A levelling rod beside a robot's lower arm joins two pins 1,280 mm apart. We need the long middle piece between its two cast steel eyes. Each eye's shoulder lies 95 mm from its pin, and from it a spigot 35.95 mm across reaches 12 mm into the middle piece. The shoulder slopes back from 37.45 mm diameter outward. The force runs along the rod, up to 11 kN in push and pull, and reverses in every cycle. The rod works in dust and wash-down. 800 a year are needed.

Push decides the section, since a long rod buckles before it crushes. I take tube of 44.45 × 4 mm in S355, which welds well. Over 1,280 mm it buckles at π² × 206,000 × 105,000 / 1,280² = 130 kN, nearly twelve times the load. The direct stress is 11,000 / 508 = 22 MPa, which leaves room for the welds under reversing load.

The bore is 36.45 mm, so the eyes' spigots enter with 0.5 mm of play and back the weld while it goes through the whole wall.

The length is 1,280 − 2 × 95 = 1,090 mm. Sawing is accurate enough if a fixture holds the eyes at the pin distance while they are welded. The outer edges are broken 0.5 mm, and paint follows the weld.

CAD program (CadQuery, mm):

```python
"""Lower rod tube."""

import cadquery as cq

LOWER_ARM = 1280
ROD_D, ROD_WALL, ROD_NECK = 44.45, 4, 95
TUBE_BEVEL = 0.5


def tube(d, wall, length):
    return cq.Workplane("XY").circle(d / 2).circle(d / 2 - wall).extrude(length)


LOWER_TUBE = LOWER_ARM - 2 * ROD_NECK
length = LOWER_TUBE

result = (
    tube(ROD_D, ROD_WALL, length)
    .edges(cq.selectors.RadiusNthSelector(-1))
    .chamfer(TUBE_BEVEL)
)
```
